Housing of a three-jaw pneumatic gripper; 3,000 a year. Millimetres, z from the robot's face, angles from the ports.
- Air to 8 bar; M5 fittings at z 11 and 28.
- Cap below z 5, spigot Ø32.54 to z 9.5; M3 screws on Ø38 at 37, 143, 217, 323° (cap) and 20, 160, 200, 340° (robot); 3 mm pin at 115°.
- Piston Ø32, z 9.5–32.
- Rod Ø11.94, its Ø11 head rising to z 54.63; seal 12×20×4 under bush Ø18, z 38.3–43.3.
- At 0, 120, 240°: 3 mm levers on 3×16 pins, radius 16.5, z 48.2, 335 N; jaw feet 10×4.97 on z 57, heel load 361 N.
- Cover on z 62, M3 screws 9.5 along and 7.5 beside each jaw.
- Snap-on collar, bore Ø42, z 44–62.
- T-slots for size 8 magnetic switches, mouth 5.2, chamber 6.4, at 60, 180, 300°.

Bore, pivot seats and jaw guides must agree, so they are cut in one piece, turned from 6061-T6 bar and then milled. Aluminium is light and lets the switches sense through the wall. Nickel plating gives the guides a harder face.

The outside is 45 mm. Behind the T-slots 1.5 mm of wall remains at the bore's mouth: 0.8 × 16.3/1.5 = 9 MPa at 8 bar. The mouth is 32.6 mm up to z 13.6, so the lower port's edge stands back from the 32 mm bore in which the piston seal runs. Both ports are tapped right through.

The pins lie along chords of the head. Each has 12.8 mm in aluminium beside the 3.2 mm lever slot, or 335/(3 × 12.8) = 9 MPa. A flat shows when the pin is flush, and the hole breaks out on the far side for a punch.

The rod's head rises into a blind well 11.6 mm across. This keeps the floor under the jaws' heels whole: 2 mm over the well, 4 mm around it.

CAD program (FreeCAD, mm):

```python
"""Body."""

import FreeCAD as App
import Part
from FreeCAD import Vector
from math import cos, radians, sin, tan

CAP_H = 5
COLLAR_Z = 44
GUIDE_Z = 57  # floor of the jaw guides
HEAD_Z = 62
PORT_ANGLE = 30
JAW_ANGLES = (270, 30, 150)
SENSOR_ANGLES = (60, 180, 300)  # from the ports
EDGE = 0.3  # usual chamfer
FINE_EDGE = 0.2
LEAD_IN, LEAD_IN_L = 0.4, 1  # ramp that an O-ring passes over
SEAL_RAMP = 20  # degrees, where a sliding seal is pushed onto its track
PLAY = 0.06  # in sliding and centring fits; plating, or pressing the bush in, takes 0.02 to 0.04 of it
DRILL_POINT = 118
M3 = (3, 0.5)
M5 = (5, 0.8)
PIN_SEAT_D = 2.99
PIN_PILOT_D = 2.9
PIN_SPARE = 1  # the reamer goes so far past a pin's end
BODY_D = 45
BODY_EDGE = 0.4
HEAD_D = 41.8
BORE_D, ROOF_Z = 32, 32
MOUTH_D, MOUTH_Z = 32.6, 13.6  # wider than the bore, so that the piston seal is past the lower port before the ramp squeezes it
MOUTH_RAMP_L = (MOUTH_D - BORE_D) / 2 / tan(radians(SEAL_RAMP))
ROD_SEAL_D = 20
ROD_SEAL_Z = 38.3
LEDGE_D, LEDGE_Z = 18.6, 34  # the U-ring snaps in over this ledge from the cylinder, and is hooked out that way
FUNNEL_D, FUNNEL_L = 20.4, 1.6  # leads it in
BUSH_D = 18
BUSH_L = 5
BUSH_SEAT_Z = ROD_SEAL_Z + BUSH_L
ROOM_D, ROOM_Z = 17, 53  # the room in which the levers meet the rod
WELL_D, WELL_Z = 11.6, 55  # the rod's head rises into it; blind and narrow, so that the jaws' heels have a whole, stiff floor
SNAP_GROOVE_D, SNAP_GROOVE_W, SNAP_Z = 41, 1.5, 60  # the collar's bead catches under SNAP_Z
CATCH_ANGLE = 30  # from the axis, on groove and bead: once the jaws are out, the collar pulls off by hand
SNAP_FLANK_H = (HEAD_D - SNAP_GROOVE_D) / 2 / tan(radians(CATCH_ANGLE))
SNAP_GROOVE_Z = SNAP_Z - SNAP_FLANK_H - SNAP_GROOVE_W
SENSOR_MOUTH_W, SENSOR_W = 5.2, 6.4  # T-slot for size 8 proximity switches
SENSOR_FLOOR_R, SENSOR_H = 17.8, 3.2
PORT_ZS = (11, 28)  # M5 air ports, tapped through the wall, for studs of 4 (ISO 16030): the lower opens, the upper closes
PORT_FACE_D, PORT_FACE_DEPTH = 8.5, 0.4  # flat seat for a fitting's sealing ring, 8 x 0.5, on which its hexagon stands clear
BASE_THREAD_L, BASE_DRILL_L = 7.5, 9
HEAD_THREAD_L, HEAD_DRILL_L = 6.2, 7.5
LEVER_SLOT_W, LEVER_SLOT_R, LEVER_SLOT_Z = 3.2, 8.2, 44.5  # width, centre of its round end, floor
HOLE_CIRCLE_R = 19
CAP_SCREW_ANGLES = (37, 143, 217, 323)
MOUNT_ANGLES = (20, 160, 200, 340)
CAP_PIN_ANGLE, CAP_PIN_L, CAP_PIN_PROUD = 115, 8, 3  # one dowel in the body clocks the cap, which so fits one way only
CAP_PIN_SEAT_L = CAP_PIN_L - CAP_PIN_PROUD + PIN_SPARE
JAW_W = 10
GUIDE_W = JAW_W + PLAY
PIVOT_R = 16.5
PIVOT_Z = 48.2
PIN_L = 16  # ISO 8734 hardened dowel, too long to leave either cheek while the collar is on
PIN_FLAT_W = 5  # the pin ends flush with this flat, on which the press's ram stops
PIN_HOLE_L = 21.5  # breaks out on the far side, for a punch
COVER_SCREW_X, COVER_SCREW_Y = 9.5, 7.5  # along and beside each jaw

ORIGIN = Vector(0, 0, 0)
X_AXIS, Y_AXIS, Z_AXIS = Vector(1, 0, 0), Vector(0, 1, 0), Vector(0, 0, 1)


def turned(x, y, angle):
    """The point x, y, turned about the axis."""
    a = radians(angle)
    return x * cos(a) - y * sin(a), x * sin(a) + y * cos(a)


def on_hole_circle(angles):
    return [turned(HOLE_CIRCLE_R, 0, a) for a in angles]


def point_length(d):
    return d / 2 / tan(radians(DRILL_POINT / 2))


COVER_SCREWS = [turned(COVER_SCREW_X, side * COVER_SCREW_Y, a - PORT_ANGLE) for a in JAW_ANGLES for side in (-1, 1)]
CAP_PIN = turned(HOLE_CIRCLE_R, 0, CAP_PIN_ANGLE)


def half_section(*corners):
    """A face through (radius, height) corners, to be revolved about z."""
    points = [Vector(x, 0, z) for x, z in corners]
    return Part.Face(Part.makePolygon(points + points[:1]))


def blind_hole(d, depth, pilot_d=None, pilot_depth=None, pointed=True):
    """The room of a hole along -z: chamfered mouth, full size and, if it is tapped or reamed, the drilled hole beyond."""
    pilot_d, pilot_depth = pilot_d or d, pilot_depth or depth
    tip = pilot_depth + (point_length(pilot_d) if pointed else 0)
    pilot = [(pilot_d / 2, -depth), (pilot_d / 2, -pilot_depth)] if pilot_d < d else []
    section = half_section((0, 0), (d / 2 + EDGE, 0), (d / 2, -EDGE), (d / 2, -depth), *pilot, (0, -tip))
    return section.revolve(ORIGIN, Z_AXIS, 360)


def tapped_hole(thread, depth, drilled):
    d, pitch = thread
    return blind_hole(d, depth, d - pitch, drilled)


def open_slot(length, width, height):
    """The room of a slot along +x, its round end centred on the origin, rising along z."""
    h = width / 2
    end = Part.Arc(Vector(0, h, 0), Vector(-h, 0, 0), Vector(0, -h, 0)).toShape()
    sides = Part.makePolygon([Vector(0, -h, 0), Vector(length, -h, 0), Vector(length, h, 0), Vector(0, h, 0)])
    return Part.Face(Part.Wire([end] + sides.Edges)).extrude(Vector(0, 0, height))


def placed(shape, position, rotation):
    return shape.transformed(App.Placement(position, rotation).toMatrix())


r, head_r = BODY_D / 2, HEAD_D / 2

# the room of one jaw guide, with the lever slot in its floor
guide_side = [(GUIDE_W / 2, GUIDE_Z), (GUIDE_W / 2, HEAD_Z - EDGE), (GUIDE_W / 2 + EDGE, HEAD_Z)]
guide_points = [Vector(0, y, z) for y, z in guide_side] + [Vector(0, -y, z) for y, z in reversed(guide_side)]
guide = Part.Face(Part.makePolygon(guide_points + guide_points[:1])).extrude(Vector(r, 0, 0))
lever_slot = open_slot(r - LEVER_SLOT_R, LEVER_SLOT_W, GUIDE_Z - LEVER_SLOT_Z)
guide = guide.fuse(lever_slot.translated(Vector(LEVER_SLOT_R, 0, LEVER_SLOT_Z))).removeSplitter()

# the room of one T-slot; it runs out under the collar
sensor_slot = open_slot(COLLAR_Z, SENSOR_W, SENSOR_H).fuse(
    open_slot(COLLAR_Z, SENSOR_MOUTH_W, r - SENSOR_FLOOR_R + 1)).removeSplitter()
sensor_slot = placed(sensor_slot, Vector(SENSOR_FLOOR_R, 0, COLLAR_Z), App.Rotation(Y_AXIS, 90))

# the room of one pivot pin, along a chord of the head
pin_seat = open_slot(r - PIVOT_R, PIN_FLAT_W, head_r - PIN_L / 2).fuse(
    blind_hole(PIN_SEAT_D, PIN_L + PIN_SPARE, PIN_PILOT_D, PIN_HOLE_L)).removeSplitter()
pin_seat = placed(pin_seat, Vector(PIVOT_R, PIN_L / 2, PIVOT_Z), App.Rotation(X_AXIS, -90))

# the barrel's seam lies in a sensor slot, the head's in a jaw guide
barrel = half_section(
    (0, CAP_H), (r - BODY_EDGE, CAP_H), (r, CAP_H + BODY_EDGE), (r, COLLAR_Z), (0, COLLAR_Z)).revolve(ORIGIN, Z_AXIS, 360)
head = half_section(
    (0, COLLAR_Z), (head_r, COLLAR_Z),
    (head_r, SNAP_GROOVE_Z), (SNAP_GROOVE_D / 2, SNAP_GROOVE_Z), (SNAP_GROOVE_D / 2, SNAP_Z - SNAP_FLANK_H), (head_r, SNAP_Z),
    (head_r, HEAD_Z - FINE_EDGE), (head_r - FINE_EDGE, HEAD_Z), (0, HEAD_Z)).revolve(ORIGIN, Z_AXIS, 360)
body = barrel.rotated(ORIGIN, Z_AXIS, 180).fuse(head).removeSplitter()

# mouth, cylinder, rod seal's groove, bush seat, the levers' room and the well for the rod's head
body = body.cut(half_section(
    (0, CAP_H), (MOUTH_D / 2 + LEAD_IN, CAP_H), (MOUTH_D / 2, CAP_H + LEAD_IN_L), (MOUTH_D / 2, MOUTH_Z),
    (BORE_D / 2, MOUTH_Z + MOUTH_RAMP_L), (BORE_D / 2, ROOF_Z),
    (FUNNEL_D / 2, ROOF_Z), (LEDGE_D / 2, ROOF_Z + FUNNEL_L), (LEDGE_D / 2, LEDGE_Z), (ROD_SEAL_D / 2, LEDGE_Z), (ROD_SEAL_D / 2, ROD_SEAL_Z),
    (BUSH_D / 2 + EDGE, ROD_SEAL_Z), (BUSH_D / 2, ROD_SEAL_Z + EDGE), (BUSH_D / 2, BUSH_SEAT_Z),
    (ROOM_D / 2, BUSH_SEAT_Z), (ROOM_D / 2, ROOM_Z), (WELL_D / 2, ROOM_Z), (WELL_D / 2, WELL_Z), (0, WELL_Z)).revolve(ORIGIN, Z_AXIS, 360))

for angle in (0, 120, 240):
    body = body.cut(guide.rotated(ORIGIN, Z_AXIS, angle))
    body = body.cut(pin_seat.rotated(ORIGIN, Z_AXIS, angle))
for angle in SENSOR_ANGLES:
    body = body.cut(sensor_slot.rotated(ORIGIN, Z_AXIS, angle))

cover_hole = tapped_hole(M3, HEAD_THREAD_L, HEAD_DRILL_L)
for x, y in COVER_SCREWS:
    body = body.cut(cover_hole.translated(Vector(x, y, HEAD_Z)))

base_hole = tapped_hole(M3, BASE_THREAD_L, BASE_DRILL_L).rotated(ORIGIN, X_AXIS, 180)
for x, y in on_hole_circle(CAP_SCREW_ANGLES + MOUNT_ANGLES):
    body = body.cut(base_hole.translated(Vector(x, y, CAP_H)))

cap_pin_hole = blind_hole(PIN_SEAT_D, CAP_PIN_SEAT_L, PIN_PILOT_D, BASE_DRILL_L).rotated(ORIGIN, X_AXIS, 180)
body = body.cut(cap_pin_hole.translated(Vector(*CAP_PIN, CAP_H)))

port_face = Part.makeCylinder(PORT_FACE_D / 2, 2 * PORT_FACE_DEPTH)
port_hole = blind_hole(M5[0], r - BORE_D / 2, pointed=False)
outward = App.Rotation(Vector(1, 1, 1), 120)  # z to x, x to y
for z in PORT_ZS:
    for room in (port_face, port_hole):
        body = body.cut(placed(room, Vector(r - PORT_FACE_DEPTH, 0, z), outward))

result = body.removeSplitter()
Part.show(result)
```
